Body of a piston gauge's measuring head, which turns over on trunnions. Heights are from the trunnion axis, with the piston hanging down.

- Carbide sleeve: 25.96 mm outside, from -17 to -53, sealed by a 26 x 2 O-ring. Its piston has a 1 µm gap, so nothing may squeeze it.
- Thrust ring: 25.7 x 2 mm, on top of the sleeve; needs a seat at -15.
- Cap: female M32 x 1.5 from -33.5 to -51, clamping the sleeve upward.
- Piston stop: 17 mm across, moving between -15 and -8.
- Trunnions: M10 x 1, 17.97 mm collars seated 27 mm from centre. The left one brings gas, sealed by an 11 x 1.5 O-ring.
- Lock: a 90° cone from the right, 17 mm below the axis in both positions, its 2 mm tip 29 mm from centre.
- A 30 mm spirit level stands on top.
- Nothing over 70 mm wide within 28 mm of the trunnion axis.
- Dry gas, vacuum to 3 bar. 200 a year.

The sleeve must sit square and unstressed. The housing is turned from 303 stainless, with the sleeve's seat cut in one chucking, then polished.

The bore is 26 mm, which leaves the sleeve 0.04 mm of play, so the steel cannot squeeze it sideways. The ring's groove is 29.1 mm across and sits at -27, inside the thick body. Lower down, under the 29.75 mm relief of the M32 thread, it would leave a wall of 0.3 mm.

Above the thrust ring's seat, a 19 mm chamber gives the piston's stop room and reaches past the trunnion axis. A 3.5 mm drilling from the left trunnion meets it there. The right trunnion's hole is blind, so it opens no leak.

Spot faces 18 mm wide centre the trunnion collars, so the M10 threads only clamp. A recess 1.15 mm deep squeezes the left O-ring by 0.35 mm.

Two conical dimples, 17 mm either side of the axis, serve the lock in both positions. The 62 mm body passes the 70 mm space, and its flat top takes the level. The 92 mm flange starts 29 mm below the axis, outside the restricted zone.

CAD program (CadQuery, mm):

```python
"""Housing."""

import math

import cadquery as cq

POINT = math.tan(math.radians(20)) / 2  # length of a 140 degree drill point, in diameters
BREAK = 0.5  # edge chamfer
PASSAGE = 3.5  # gas drillings
LOCK_R = 17  # from the trunnions' axis down to the lock screw's
HOUSING_D, HOUSING_TOP, FLANGE_D, FLANGE_TOP = 62, 54, 92, -29
STUD_D, STUD_PITCH, STUD_START, STUD_END = 32, 1.5, -32.5, -48
CHAMBER_D, CHAMBER_TOP = 19, 4
CYLINDER_D = 26
CYLINDER_TOP = -17
THRUST_T = 2
HOUSING_SEAT = CYLINDER_TOP + THRUST_T
CYLINDER_SEAL, CYLINDER_GROOVE = -27, (29.1, 2.6)
SPOT_X, SPOT_D, TRUNNION_RECESS, DIMPLE_X = 27, 18, (14, 1.15), 28  # the bored spot face centres the trunnion's collar
HOUSING_SIDES = [cq.Plane((0, 0, 0), (0, 0, 1), (s, 0, 0)) for s in (-1, 1)]
TAP_D, TAP_PITCH, TAP_END = 10, 1, 14


def turned(z, *steps, on=cq.Plane.XY()):
    """Revolves, from z on, cylinders (diameter, to z) and cones (diameter, diameter, to z)."""
    points = [(0, z)]
    for *d, to in steps:
        points += [(d[0] / 2, z), (d[-1] / 2, to)]
        z = to
    points = list(dict.fromkeys(points + [(0, z)]))
    section = cq.Workplane(cq.Plane(on.origin, on.xDir, -on.yDir)).polyline(points).close()
    return section.revolve(360, (0, 0), (0, 1))


def drilled(d, start, end, on=cq.Plane.XY()):
    return turned(start, (d, end), (d, 0, end + math.copysign(POINT * d, end - start)), on=on)


def stud(d, pitch, start, end):
    """A male thread with a relief of two pitches at its shoulder and a chamfered tip."""
    root = d - 1.5 * pitch
    return turned(start, (root, start - 2 * pitch), (d, end + 0.75 * pitch), (d, root, end))


def rims(piece, *places):
    """The round edges about the z axis at each (diameter, z)."""
    return piece.edges("%CIRCLE").filter(
        lambda e: any(abs(2 * e.radius() - d) < 0.001 and abs(e.Center().z - z) < 0.001 for d, z in places)
    )


groove_d, groove_w = CYLINDER_GROOVE
housing = (
    turned(STUD_START, (FLANGE_D, FLANGE_TOP), (HOUSING_D, HOUSING_TOP))
    .union(stud(STUD_D, STUD_PITCH, STUD_START, STUD_END))
    .cut(turned(STUD_END, (CYLINDER_D, HOUSING_SEAT)))
    .cut(turned(CYLINDER_SEAL - groove_w / 2, (groove_d, CYLINDER_SEAL + groove_w / 2)))
    .cut(drilled(CHAMBER_D, HOUSING_SEAT, CHAMBER_TOP))
)
housing = rims(
    housing,
    (HOUSING_D, HOUSING_TOP),
    (FLANGE_D, FLANGE_TOP),
    (FLANGE_D, STUD_START),
    (CYLINDER_D, STUD_END),
).chamfer(BREAK)

for side in HOUSING_SIDES:
    housing = (
        housing.cut(turned(HOUSING_D / 2, (SPOT_D, SPOT_X), on=side))
        .cut(turned(SPOT_X, (TAP_D, TAP_END), on=side))
        .cut(drilled(TAP_D - TAP_PITCH, SPOT_X, TAP_END - 1.6 * TAP_PITCH, on=side))
    )
left, right = HOUSING_SIDES
housing = housing.cut(
    turned(SPOT_X, (TRUNNION_RECESS[0], SPOT_X - TRUNNION_RECESS[1]), (PASSAGE, 0), on=left)
)
for z in (-LOCK_R, LOCK_R):  # dimples for the lock screw, in the vacuum and the pressure position
    dimple = turned(DIMPLE_X, (0, 8, DIMPLE_X + 4), on=right)
    housing = housing.cut(dimple.translate((0, 0, z)))

result = housing
```
